- Spaces six guitar strings at the head end of the fingerboard and sets their height there.
- Seat: flat, 43 mm wide and 6 mm long, on the neck. Take it as datum for heights.
- The fingerboard ends against the front face. It is 5.56 mm high in the middle, crowned to a 400 mm radius, and its frets stand 1.1 mm above it.
- Strings, bass first: 1.35, 1.07, 0.81, 0.61, 0.41 and 0.30 mm, spread over 35.5 mm between the outer centres. They must clear the line of the frets slightly.
- Behind the nut they fall 14 degrees toward the tuners.
- Each string pulls 133 N, so it presses down with 2 x 133 x sin 7° = 32 N, 195 N in all.
- Strings slide through it whenever they are tuned.
- 20,000 a year, with no hand filing.

No filing means the grooves must come finished from a tool, and at this volume a mould pays. I make the nut in cream ABS, with 1 degree of draft.

The groove floors lie 0.2 mm above the fret line: 5.56 + 1.1 + 0.2, less the crown, gives about 6.5 mm for the outer strings. Each groove is a V of 60 degrees whose floor has the string's own radius, so the string sits without rattling and can slide. The floors fall 14 degrees with the strings, which makes the front edge the point where they start to sound.

The top is crowned to 400 mm like the fingerboard. It is 7.7 mm high in front and falls 18 degrees backward.

A solid block 6 mm thick would sink as it cools, so it is cored from below, 37 x 2.6 x 3.6 mm, leaving walls of 1.7 mm. The foot still has about 160 mm², and 195 N on it is 1.2 MPa.

The model, in OpenSCAD:

```openscad
// Nut.

$fn = 96;

SCALE = 645;
JOINT_FRET = 14;
BODY_L = 480;
NUT_W = 43;
NUT_T = 6;
BOARD_T = 6.5;
BOARD_R = 400;
SET_BACK = 0.15;  // degrees by which the board's face falls toward the nut, so that the action is right once the strings bow the neck
FRET_H = 1.1;
NUT_H = 7.7;
NUT_FALL = 14;
NUT_SPREAD = 35.5;
NUT_LIFT = 0.2;
NUT_CORE = [37, 2.6, 3.6];
CORE_FILLET = 0.8;
DRAFT = 1;
GAUGES = [1.35, 1.07, 0.81, 0.61, 0.41, 0.3];  // light set, bass first
eps = 0.01;

// How far fret n lies from the nut.
function fret(n) = SCALE * (1 - pow(2, -n / 12));

NUT_Y = BODY_L + fret(JOINT_FRET);
ACROSS = [for (i = [0:5]) i / 5 - 0.5];

// Height of the fingerboard's face at x, y.
function crown(x, y) =
    BOARD_T - (y - BODY_L) * tan(SET_BACK) - BOARD_R + sqrt(BOARD_R * BOARD_R - x * x);

// Middle of string i at the nut's front, as [x, z].
function nut_groove(i) =
    let (x = NUT_SPREAD * ACROSS[i])
    [x, crown(x, NUT_Y) + FRET_H + NUT_LIFT + GAUGES[i] / 2];

module blank() {
    h = NUT_H + 1;
    inset = 2 * h * tan(DRAFT);
    translate([0, NUT_T / 2, 0])
        linear_extrude(height = h, scale = [1 - inset / NUT_W, 1 - inset / NUT_T])
            square([NUT_W, NUT_T], center = true);
}

module top() {
    translate([0, 0, NUT_H])
        rotate([90 - NUT_FALL - 4, 0, 0])
            translate([0, -BOARD_R, 0])
                cylinder(r = BOARD_R, h = 8 * NUT_T, center = true, $fn = 1440);
}

module groove(i) {
    p = nut_groove(i);
    r = GAUGES[i] / 2;
    half_w = NUT_T * tan(30);
    translate([p[0], 0, p[1] - r])
        rotate([90 - NUT_FALL, 0, 0])
            linear_extrude(height = 4 * NUT_T, center = true)
                hull() {
                    translate([0, r]) circle(r = r);
                    polygon([[0, r], [half_w, NUT_T - r], [-half_w, NUT_T - r]]);
                }
}

// Drafted round post with a filleted top, one end of the core.
module core_end() {
    w = NUT_CORE[1] / 2;
    h = NUT_CORE[2];
    cz = h - CORE_FILLET;
    cx = w - cz * tan(DRAFT) - CORE_FILLET / cos(DRAFT);
    steps = 24;
    rotate_extrude()
        polygon(concat(
            [[0, -eps], [w + eps * tan(DRAFT), -eps]],
            [for (k = [0:steps])
                let (a = DRAFT + (90 - DRAFT) * k / steps)
                [cx + CORE_FILLET * cos(a), cz + CORE_FILLET * sin(a)]],
            [[0, h]]
        ));
}

module core() {
    translate([0, NUT_T / 2, 0])
        hull()
            for (side = [-1, 1])
                translate([side * (NUT_CORE[0] - NUT_CORE[1]) / 2, 0, 0])
                    core_end();
}

difference() {
    intersection() {
        blank();
        top();
    }
    for (i = [0:len(GAUGES) - 1])
        groove(i);
    core();
}
```
